Two cross-ties hold the rails of a lift mast's moving frame apart, one centred 140 mm and one 1,790 mm above the floor when the frame is down. Please make them one design; 300 a year.

Each rail shows a flat rear flange from 150 to 200 mm off the centreline. Behind those flanges there are 25 mm of room before the fixed mast's crossmembers.

The ties also have to trip two fixed inductive switches, 125 mm left and right of the centreline. Their faces stand 18 mm behind the flanges, between 1,718 and 1,740 mm up, and they sense steel at up to 8 mm. The frame rises 1,410 mm. One switch must be on for the first 140 mm of that, the other for the last 20 mm only.

A load 100 mm off centre racks the frame with 1.2 kN m.

A flat plate can be both tie and switch flag. It is 15 mm thick, so its rear face lies 3 mm from the switches and 10 mm from the crossmembers. It is 380 mm wide and laps 40 mm onto each flange, which leaves a 10 mm ledge for the weld.

The body is 80 mm high. If one tie took all the racking, it would see 1.2 kN m / 16,000 mm³ = 75 MPa, low for S355.

A tongue 50 mm wide, centred 125 mm to one side, reaches 200 mm from the tie's middle. On the upper tie it hangs down to 1,590 mm, so it leaves its switch after about 140 mm of travel. Turned over, the same piece is the lower tie. Its tongue then points up on the other side, to 340 mm, and reaches the second switch in the last 20 mm.

The tongue's root has 10 mm radii. Cutting gives the whole shape; nothing is drilled or bent.

The model, in CadQuery:

```python
"""Inner tie."""

import cadquery as cq

RAIL_T = 15
INNER_Y = 200
INNER_TIE_H = 80
FLAG_W, FLAG_REACH = 50, 200  # the upper tie's tongue damps the limit switch at y = 125 in the first 140 of the stroke, the lower tie's the one at y = -125 in the last 20
LIMIT_Y = 125


def make_inner_tie():
    """As the upper one stands, z up, with the origin in the middle of its body; the lower one is given half a turn about x."""
    y, z, near, far = INNER_Y - 10, INNER_TIE_H / 2, LIMIT_Y - FLAG_W / 2, LIMIT_Y + FLAG_W / 2
    side = [(-y, -z), (near, -z), (near, -FLAG_REACH), (far, -FLAG_REACH), (far, -z), (y, -z), (y, z), (-y, z)]
    tongue_root = cq.selectors.BoxSelector((-1, near - 1, -z - 1), (1, far + 1, -z + 1))
    return (
        cq.Workplane("YZ")
        .polyline(side)
        .close()
        .extrude(RAIL_T / 2, both=True)
        .edges("|X and <Z")
        .fillet(5)
        .edges(tongue_root)
        .fillet(10)
    )


result = make_inner_tie()
```
